- Closes the rear of a robot joint's motor, carries the shaft's rear bearing and holds the power-off brake.
- Datum: its front face, toward the motor; plus is forward.
- Motor housing: bore Ø70.05, rear edge at -7, outside Ø75. Four radial M2.5 screws enter at -3, at 45° + 90°k.
- Bearing 20 × 27 × 4: from -1 to +3, with a 0.3 mm shim behind it. Its outer ring must slide.
- Motor windings end at +1, between Ø53 and Ø67.
- Brake: Ø56 × 12, three M2 screws on Ø51.4 at 30, 150 and 270°. It holds 1.3 N m.
- Behind it, a shield and a circuit board stand on three M2.5 posts on Ø67.4, at 0, 120 and 240°.
- Motor and brake leads pass rearward at 180°.
- The whole must enter a Ø77 bore.
- Required: two for each arm, 1,200 a year.

This is a cup with a bearing in its floor. I turn it from 6061-T6 bar, then notch and tap it.

A Ø70 spigot, 7 mm long, enters the motor housing and puts the rear bearing on the stator's axis. The floor is only 3 mm thick, less than the bearing's width, so a Ø31 boss carries the seat 3 mm forward inside the ring of windings. The seat is Ø27.01 for a sliding ring. Its shoulder has a relief groove, so that ring and shim lie flat and the shaft's end play can be set.

The brake's pocket is Ø60 and 12.5 mm deep, which leaves 2 mm round the brake and 0.5 mm behind it. The rim round the pocket is 7.5 mm thick and takes the posts' M2.5 threads, 5 mm deep. A 7 mm notch, open to the outside, lets the leads of motor and brake pass to the rear.

The model, in build123d:

```python
"""Brake housing large."""

import math
from types import SimpleNamespace as Sizes
from build123d import *

RATIO = 101  # 200 teeth on the held flexspline, 202 on the turning rigid ring
RL = 47


def polar(r, angle):
    return r * math.cos(math.radians(angle)), r * math.sin(math.radians(angle))


CLOSE_FIT = 0.005
LEAD_IN = 0.4
RELIEF_W, RELIEF_DEPTH = 0.9, 0.15  # the groove at a bearing's shoulder takes the turning tool's radius away
BEARING_FACE, RING_SEAT = -10, -9.5
INNER_PILOT = 2
FLANGE_T = 4.5
FLOOR_T = 3
CUP_SPIGOT = 7
SEAT_THREAD = 9.5
MOUNT_SCREW = 25
POST_ANGLES, CUP_ANGLES, BRAKE_ANGLES = (0, 120, 240), (45, 135, 225, 315), (30, 150, 270)
NOSE_R = 9
MOTOR_BEARING = (20, 27, 4)
SEAL = (20, 26, 4)
SEAL_SLEEVE = (2 * NOSE_R + 0.01, SEAL[0], 5.5)  # the hardened track of the seal's lip, bonded on behind the wave generator
MOTOR_SEAT_R = MOTOR_BEARING[1] / 2 + CLOSE_FIT
SHIM = (24.6, 26.8, 0.3)  # chosen from 0.1 to 0.5 to leave the motor shaft 0.05 of end play
SHIM_SEAT = 3 - MOTOR_BEARING[2] - SHIM[2]  # from the brake housing's face
POST_H = 5
LEAD_NOTCH = 7
TORQUE_CONSTANT, GEAR_EFFICIENCY = 0.085, 0.8  # N m an ampere, wound for 3030 rpm at 24 V


def module(name, r, size, ring_r, ring_pitch_r, flex_r, ring_w, bearing_w, brim, stator_r, gap_r, rotor_r, stack, winding, brake_r, brake_t, **more):
    """The sizes of one joint module, stacked up from those of its gear, motor and brake."""
    s = Sizes(**{k: v for k, v in locals().items() if k != "more"}, **more)
    s.mount_r, s.seat_r, s.race_r = s.gear_r - 3, s.gear_r - 6.5, ring_r + 1
    s.gear_angles = [360 * (k + 0.5) / s.gear_holes for k in range(s.gear_holes)]
    s.housing_angles = s.gear_angles[s.gear_holes // 4::s.gear_holes // 2]
    s.mount_angles = [a for a in s.gear_angles if a not in s.housing_angles]
    s.neck_r = s.gear_r - 0.7
    s.rim_r, s.key_r = s.neck_r - s.neck_wall, ring_r + INNER_PILOT + 0.2
    s.barrel_r, s.post_r, s.lead_r = stator_r + 2.5, stator_r - 1.3, stator_r - 3
    s.brake_screw_r, s.saddle_r = brake_r - 2.3, ring_pitch_r - 9
    s.peak = min(s.gear_peak, math.floor(s.peak_amps * TORQUE_CONSTANT * RATIO * GEAR_EFFICIENCY))
    s.ring_face = RING_SEAT + ring_w
    s.brim_face = BEARING_FACE - bearing_w
    s.housing_face = s.brim_face - brim
    s.seat_face = s.housing_face - FLANGE_T
    s.screw_seat = s.seat_face - (SEAT_THREAD - 1) + MOUNT_SCREW
    s.front_bearing, s.sleeve_seat = s.housing_face - 1.5, s.housing_face + 3
    s.cam_rear = s.sleeve_seat + SEAL_SLEEVE[2]
    s.stack_front = s.seat_face - winding
    s.stack_rear = s.stack_front - stack
    s.cup_face = s.stack_rear - winding - 1
    s.cup_depth = FLOOR_T + brake_t + 0.5
    s.shield_rear = s.cup_face - s.cup_depth - s.shield_t
    s.shaft_front, s.shaft_rear = s.ring_face - 0.8, s.shield_rear - 0.3
    s.board_face = s.shield_rear - POST_H
    return s


TEN = (30, 60, 90, 120, 150, 210, 240, 270, 300, 330)  # a neck's screws keep clear of its key and of the neighbouring barrel, which lies at 0
LARGE = module("large", RL, 20, 35, 31, 25.5, 7.5, 17.5, 3, 35, 25.5, 20, 18, 5, 28, 12, gear_r=45, gear_holes=12, output_screws=16,
               neck_wall=3.5, neck_angles=TEN, shield_t=1.5, bridges_at=(1, 21),
               rated=52, gear_mean=64, gear_peak=107, motor_nm=1.25, steady_amps=11, peak_amps=15, brake_nm=1.3)
PITCH = {2: 0.4, 2.5: 0.45, 3: 0.5, 4: 0.7, 6: 1, 8: 1}
FLIP = Rot(180, 0, 0)


def chamfered(corners):
    """A turned profile (r, z); a third number chamfers that corner."""
    out = []
    for k, (r, z, *size) in enumerate(corners):
        for other in (corners[k - 1], corners[(k + 1) % len(corners)]) if size else ():
            share = size[0] / math.dist((r, z), other[:2])
            out.append((r + (other[0] - r) * share, z + (other[1] - z) * share))
        if not size:
            out.append((r, z))
    return list(dict.fromkeys(out))


def section(corners):
    return Face(Wire.make_polygon([(r, 0, z) for r, z in chamfered(corners)]))


def turned(corners):
    return Solid.revolve(section(corners), 360, Axis.Z)


def ring(inner, outer, z0, z1):
    return turned([(inner, z0), (outer, z0), (outer, z1), (inner, z1)])


def relief(r, shoulder, way, outside, width=RELIEF_W):
    """The groove in a seat of radius r, which runs from its shoulder this way along z."""
    return Sizes(r=r, shoulder=shoulder, way=way, outside=outside, width=width, root=r - RELIEF_DEPTH if outside else r + RELIEF_DEPTH)


def grooved(reliefs):
    """What the relief grooves take away."""
    return [ring(*sorted((g.root, 2 * g.r - g.root)), g.shoulder, g.shoulder + g.way * g.width) for g in reliefs]


def around(r, angles, z):
    return [Rot(0, 0, a) * Pos(r, 0, z) for a in angles]


def radial(r, angles, z):
    return [place * Rot(0, 90, 0) for place in around(r, angles, z)]


def flipped(places):
    return [place * FLIP for place in places]


def tapped(places, screw, thread, blind=True, depth=0):
    return [Sizes(place=p, d=screw - PITCH[screw], depth=depth or thread + 2 * PITCH[screw] * blind, sink=0, ream=False, blind=blind, tap=screw, thread=thread) for p in places]


def drilled(holes):
    """What the holes take away."""
    tools = []
    for h in holes:
        r, end = h.d / 2, -h.depth - (0 if h.blind else 0.4)
        if h.tap:
            wall = [(h.tap / 2, 0.2), (h.tap / 2, -h.thread), (r, -h.thread), (r, end)] if h.blind else [(h.tap / 2, 0.2), (h.tap / 2, end)]
        else:
            wall = [(h.sink / 2 + 0.2, 0.2), (r, r - h.sink / 2), (r, end)] if h.sink else [(r, 0.2), (r, end)]
        point = 0.6 * r if h.blind and not h.ream else 0
        tools.append(h.place * turned([(0, 0.2), *wall, (0, end - point)]))
    return tools


def hull(r0, centre, r1):
    """The outline round two circles, the first about the origin."""
    way, spread = math.degrees(math.atan2(centre[1], centre[0])), math.degrees(math.acos((r0 - r1) / math.hypot(*centre)))
    a, b, c = (Vector(*polar(r0, way + t)) for t in (spread, 180, -spread))
    d, e, f = (Vector(*centre) + Vector(*polar(r1, way + t)) for t in (-spread, 0, spread))
    return Face(Wire([Edge.make_three_point_arc(a, b, c), Edge.make_line(c, d), Edge.make_three_point_arc(d, e, f), Edge.make_line(f, a)]))


def brake_housing_profile(s):
    """From the face toward the motor; the boss holds the shaft's rear bearing."""
    seat, pocket, shoulder = MOTOR_SEAT_R, s.stator_r - 5, SHIM_SEAT
    return [(seat, 3, LEAD_IN), (15.5, 3, 0.3), (15.5, 0), (s.stator_r, 0, LEAD_IN), (s.stator_r, -CUP_SPIGOT), (s.barrel_r, -CUP_SPIGOT, 0.3), (s.barrel_r, -s.cup_depth, LEAD_IN),
            (pocket, -s.cup_depth, LEAD_IN), (pocket, -FLOOR_T), (12.3, -FLOOR_T), (12.3, shoulder), (seat, shoulder)]


def brake_housing_holes(s):
    """Along the axis, and radial."""
    return (tapped(flipped(around(s.post_r, POST_ANGLES, -s.cup_depth)), 2.5, 5) + tapped(flipped(around(s.brake_screw_r, BRAKE_ANGLES, -FLOOR_T)), 2, FLOOR_T, blind=False),
            tapped(radial(s.stator_r, CUP_ANGLES, -3), 2.5, 4.4))


def lead_notch(inner):
    """The way of motor and brake leads, open to the rim at -x."""
    return Pos(-inner - LEAD_NOTCH / 2, 0) * hull(LEAD_NOTCH / 2, (-20, 0), LEAD_NOTCH / 2)


def brake_housing_reliefs():
    return [relief(MOTOR_SEAT_R, SHIM_SEAT, 1, False)]


s = LARGE

with BuildPart() as housing:
    revolve(section(brake_housing_profile(s)), Axis.Z)
    add(grooved(brake_housing_reliefs()), mode=Mode.SUBTRACT)
    extrude(lead_notch(s.lead_r - 3), 20, both=True, mode=Mode.SUBTRACT)
    add(drilled(sum(brake_housing_holes(s), [])), mode=Mode.SUBTRACT)

result = housing.part
```
